Design the piece that holds the shoulder drive of a robot arm on its stand. The shoulder axis is the datum, and the stand's front face is upright.

The stand offers two horizontal 25.4 mm tubes, centred 73.3 mm above and below the axis. They take M8 bolts at 76.2 mm to each side. The tubes and their uprights form a front 177.8 mm wide and 172 mm high.

The reducer has a round body of 110 mm, which reaches back into the stand. Its 138 mm flange seats from the front and has twelve holes for M6 screws on a 125 mm circle, the first 15° from level. This piece must centre the body closely.

The drive's peak torque is 430 N m, in either direction. The arm runs indoors. We build a single machine.

All the interfaces lie in one plane, so a flat steel plate joins them. It covers the stand's front, 177.8 × 172 mm, and is 7.94 mm thick, in S235.

The 110 mm bore centres the reducer, and a 0.5 mm chamfer at the front leads the body in. Laser cutting makes the outline and the four 9 mm bolt holes, but leaves stock in the bore. The bore and the screw circle are then milled in one set-up, so they share a centre.

The twelve M6 holes are tapped through the plate, because nuts behind the highest and lowest ones would foul the stand's tubes. The thickness gives nearly eight turns of thread. At peak torque each screw position carries 430 / (12 × 0.0625) = 573 N, and each frame bolt 430 / (4 × 0.1057) = 1.0 kN. Powder coat matches the stand, but the bore, the twelve threads and the flange's 138 mm seat are masked: a coat only 0.06 mm thick would make the bore 0.12 mm smaller and keep the body out.

The part in build123d (millimetres):

```python
"""Shoulder plate, drawn lying flat: z runs forward along the shoulder axis from the stand's front face, and y is up on the stand."""

from math import cos, radians, sin
from types import SimpleNamespace as Sizes
from build123d import *

LEAD_IN = 0.5
CLEARANCE = {3: 3.4, 4: 4.5, 5: 5.5, 6: 6.6, 8: 9, 10: 11}
TUBE = 25.4
TRESTLE_HEIGHT, TRESTLE_TOP = 172, 177.8
SHOULDER_PLATE_THICK, SHOULDER_PLATE_CORNER, FRAME_BOLT = 7.94, 4, 8
FRAME_BOLT_X, FRAME_BOLT_Y = (TRESTLE_TOP - TUBE) / 2, (TRESTLE_HEIGHT - TUBE) / 2
SHOULDER_GEAR = Sizes(ratio=160, nose=113, flange=138, flange_front=34, flange_back=46, body=110, back=63,  # size 32 strain-wave unit
                      bolts=12, bolt=6, bolt_circle=125, pitch_d=81.3, recess=86,
                      output=80, output_length=22, pilot=26, output_screw=10, output_circle=55, output_depth=15,
                      lid_screw=5, lid_circle=100)


def polar(radius, angle):
    return radius * cos(radians(angle)), radius * sin(radians(angle))


def bolt_circle(diameter, count, start=0):
    return [polar(diameter / 2, start + 360 * k / count) for k in range(count)]


def corners(length, width, at=(0, 0)):
    return [(at[0] + i * length / 2, at[1] + j * width / 2) for i, j in ((1, 1), (-1, 1), (-1, -1), (1, -1))]


def circles(part, d):
    return [e for e in part.edges().filter_by(GeomType.CIRCLE) if abs(2 * e.radius - d) < 1e-3]


SHOULDER_PLATE_BOLTS = corners(2 * FRAME_BOLT_X, 2 * FRAME_BOLT_Y)


def shoulder_plate_blank(stock=0):
    with BuildSketch() as blank:
        RectangleRounded(TRESTLE_TOP, TRESTLE_HEIGHT, SHOULDER_PLATE_CORNER)
        Circle(SHOULDER_GEAR.body / 2 - stock, mode=Mode.SUBTRACT)
        with Locations(*SHOULDER_PLATE_BOLTS):
            Circle(CLEARANCE[FRAME_BOLT] / 2, mode=Mode.SUBTRACT)
    return blank.sketch


def gear_bolts(gear):
    return bolt_circle(gear.bolt_circle, gear.bolts, 180 / gear.bolts)


with BuildPart() as plate:
    extrude(shoulder_plate_blank(), amount=SHOULDER_PLATE_THICK)
    chamfer(max(circles(plate, SHOULDER_GEAR.body), key=lambda e: e.arc_center.Z), LEAD_IN)
    with Locations(*gear_bolts(SHOULDER_GEAR)):
        Hole(SHOULDER_GEAR.bolt / 2)

result = plate.part
```
